This part holds a folding lamp arm on an upright wall or machine column. Take heights from the arm's pivot, up positive. A 12 mm steel rod, axis 14 mm off the wall, turns in it. The rod's journal is 11.94 mm, from −54 mm down, and its foot is a 118 degree cone whose point would lie at −125. Everything above −50 is swept by the arm, except within 5.5 mm of the wall. Folded and set low, the arm also hangs two links down past −140, 20 mm apart astride the rod. With the arm straight out, their near edges lie about 8 mm farther from the wall than the rod's axis.

At −103 a 5 mm pin sticks out of the rod toward the wall, to 13 mm from the axis. It must stop the arm's swing at 65 degrees to the left and 56 to the right, as one faces the wall, and keep the rod in. At −115 an M12 × 10 set screw pushes a 10 mm brass tip squarely on the rod's side with 300 N. The arm puts 10 N m and 20 N on the rod. Fixing is by 5 mm countersunk screws, within 60 × 200 mm. It gets oil and dust; 4,000 a year.

The socket, the pin's stops and the plate want to be one piece, and 4,000 a year carries a die, so I cast it in A380 aluminium. It is 163 × 48 mm, with a 5 mm plate that leaves 3 mm under the rod.

Two screws sit above and one below. The arm's 10 N m over the 153 mm from the upper pair to the bottom edge pulls them with only 65 N together.

The socket runs from the coned floor to −56, so the couple is spread over some 60 mm of bore, about 170 N at each end. The bore is blind and reamed, and the rod stands on the drill's cone. A 3 mm side hole lets oil in.

Across the socket is a block, 22 mm high. Under it a 7 mm slot takes the pin, and its sloping roof gives the two stops, so a shove ends in the casting. Folded and set low, the arm doesn't get that far: its hanging links meet the block within about 11 degrees of straight out, and at the arm's lowest they already touch it. I can't cut the block clear of them. As they swing, their near inner corners pass √(10² + 8²), or about 13 mm, from the rod's axis, while the drag screw reaches at least 6 + 10 = 16 mm, even without its tip. On the wall's side, where no link comes, the rod leaves only 8 mm for it. So no cure lies within the brief, and the lead engineer must choose. Either the slot that limits the arm's slope ends 20 degrees sooner, which keeps the links off the block but costs the arm its lowest 20 degrees, or the arm keeps them and its user must raise it first. Until that is settled, the plate carries the instruction to raise the arm 20 degrees from its lowest before swinging it. Raised more than about 30 degrees from its lowest, the arm misses the right stop instead: on a wall, the knob that clamps its slope lands first, at the steepest after less than 30 degrees of swing. The instruction also says to swing it gently to the right there. I have both printed in oil-proof two-part ink on the plate's face above the socket, the first to the left of the rod and the second to the right. They read "Raise arm 20° from its lowest before swinging" and "Arm raised high: swing gently to the right". Each has about 17 × 55 mm there, enough for three lines of 3 mm letters running up the plate. Print stops nothing, though: whoever overlooks it still swings the links into the block, or the knob into the wall. The block also gives the drag screw about 13 mm of thread. Pockets from the wall's side bring most of the heavy parts near 3.5 mm thick, with 2 degrees of draft. The two stops stay about 8 mm thick and the metal beside the drag screw about 7 mm, so shrinkage pores are likeliest there.

The model, in CadQuery:

```python
"""Wall plate.

x is the height from the arm's pivot, up positive, and z the distance from the wall.
"Under" and "below" mean toward the wall.
"""

import cadquery as cq
from math import cos, radians, sin, tan

PLATE_X = (-145, 18)
PLATE_W, PLATE_T = 48, 5  # the swing instruction is printed on its face, above the socket and beside the rod
BLOCK_X = (-128, -96)  # cross block of the socket
SOCKET_END, SOCKET_W, SOCKET_H = -56, 19, 22
CAST_WALL, CAST_DRAFT, CAST_FILLET = 3.5, 2, 1  # cored from below
FIXINGS = [(-136, 0), (8, -16), (8, 16)]  # for 5 mm countersunk screws
FIXING_D, FIXING_SINK = 5.5, 10
OIL_X, OIL_Z, OIL_D = -72, 7, 3  # oil hole, which breaks into the bore
BORE_TIP, POINT = -125, 59  # the bore is blind, and the rod stands in the drill's cone
SLOT_X, SLOT_L, HORN_Y = -103, 7, 13.5  # slot under the block, whose roof stops the rod's pin
SWING = (65, 56)
DRAG_X = -115
DRAG_D = 12
DRAG_BORE, DRAG_THREAD_Y = 10.2, 10  # the tip's guide, and where the thread ends
ROD_Z = 14
ROD_D = 12
PIN_D = 5


def span(ends):
    """Middle and length between two ends."""
    return sum(ends) / 2, ends[1] - ends[0]


def pocket(xs, ys, depth):
    """A room cored from below."""
    (x, length), (y, width) = span(xs), span(ys)
    return (
        cq.Workplane("XY", origin=(x, y, 0))
        .placeSketch(cq.Sketch().rect(length, width).vertices().fillet(2))
        .extrude(depth, taper=CAST_DRAFT)
        .faces(">Z").edges().fillet(CAST_FILLET)
    )


def roof(y, swing):
    """A point of the slot's roof, on which the pin lies at the end of that swing."""
    return y, ROD_Z + (PIN_D / 2 - abs(y) * cos(radians(swing))) / sin(radians(swing))


def make_stop_slot():
    """."""
    side, lean = PLATE_W / 2 - CAST_WALL, HORN_Y + 0.5
    near, far = ([roof(way * y, swing) for y in (ROD_D / 4, HORN_Y)] for way, swing in zip((-1, 1), SWING))
    horns = (
        cq.Workplane("YZ")
        .polyline([*near[::-1], *far, (lean, SOCKET_H), (-lean, SOCKET_H)]).close()
        .extrude(BLOCK_X[0])
    )
    slot = pocket((SLOT_X - SLOT_L / 2, SLOT_X + SLOT_L / 2), (-side, side), SOCKET_H - CAST_WALL).cut(horns)
    # the outline of the cut, without the creases across the roof
    return (
        slot.edges(cq.selectors.BoxSelector((SLOT_X - SLOT_L, -lean, CAST_FILLET), (SLOT_X + SLOT_L, lean, SOCKET_H)))
        .edges(">Z or (not |X)")
        .fillet(0.6 * CAST_FILLET)
    )


def make_plate_casting():
    """The wall plate before its bores are cored and drilled."""
    (plate_x, plate_l), (block_x, block_l) = span(PLATE_X), span(BLOCK_X)
    socket_x, socket_l = span((BLOCK_X[0], SOCKET_END))
    tail, side, spine = (BLOCK_X[0] + CAST_WALL, SLOT_X - SLOT_L / 2 - CAST_WALL), PLATE_W / 2 - CAST_WALL, SOCKET_W / 2
    tee = (
        cq.Sketch()
        .push([(block_x, 0)]).rect(block_l, PLATE_W + 1).reset()
        .push([(socket_x, 0)]).rect(socket_l, SOCKET_W).reset()
        .clean()
        .vertices().fillet(2.5)
    )
    socket = cq.Workplane("XY").placeSketch(tee).extrude(SOCKET_H, taper=CAST_DRAFT)
    # the block's ends are flush with the plate's sides
    outline = (
        cq.Workplane("XY", origin=(plate_x, 0, 0))
        .placeSketch(cq.Sketch().rect(plate_l, PLATE_W).vertices().fillet(2))
        .extrude(SOCKET_H + 1, taper=CAST_DRAFT)
    )
    foot = cq.selectors.BoxSelector(
        (PLATE_X[0] + 1, 1 - PLATE_W, PLATE_T - 0.1), (PLATE_X[1] - 1, PLATE_W - 1, PLATE_T + 0.1)
    )
    return (
        cq.Workplane("XY", origin=(plate_x, 0, 0))
        .box(plate_l, 2 * PLATE_W, PLATE_T, centered=(True, True, False))
        .union(socket)
        .edges(foot).fillet(CAST_FILLET)
        .faces(">Z").edges().fillet(CAST_FILLET)
        .intersect(outline)
        .copyWorkplane(cq.Workplane("XY", origin=(0, 0, PLATE_T)))
        .pushPoints(FIXINGS)
        .cskHole(FIXING_D, FIXING_SINK, 90)
        .cut(make_stop_slot())
        .cut(pocket(tail, (-side, -spine), SOCKET_H - CAST_WALL))
        .cut(pocket((tail[0], SLOT_X), (CAST_WALL - spine, side - 1), ROD_Z - ROD_D / 2 - 2.5))
        .cut(pocket((BLOCK_X[1], SOCKET_END - CAST_WALL), (CAST_WALL - spine, spine - CAST_WALL), OIL_Z - CAST_WALL))
    )


def on_cone(d):
    """Where the bore's coned floor has this diameter."""
    return BORE_TIP + d / 2 / tan(radians(POINT))


bore = (
    cq.Workplane("XY", origin=(0, 0, ROD_Z))
    .polyline([(BORE_TIP, 0), (on_cone(ROD_D), ROD_D / 2), (0, ROD_D / 2), (0, 0)]).close()
    .revolve(360, (0, 0, 0), (1, 0, 0))
)
oil_hole = cq.Workplane("XZ", origin=(OIL_X, 0, OIL_Z)).circle(OIL_D / 2).extrude(PLATE_W, both=True)
drag_guide = cq.Workplane("XZ", origin=(DRAG_X, 0, ROD_Z)).circle(DRAG_BORE / 2).extrude(-PLATE_W)
drag_thread = cq.Workplane("XZ", origin=(DRAG_X, DRAG_THREAD_Y, ROD_Z)).circle(DRAG_D / 2).extrude(-PLATE_W)

result = make_plate_casting().cut(bore).cut(oil_hole).cut(drag_guide).cut(drag_thread)
```
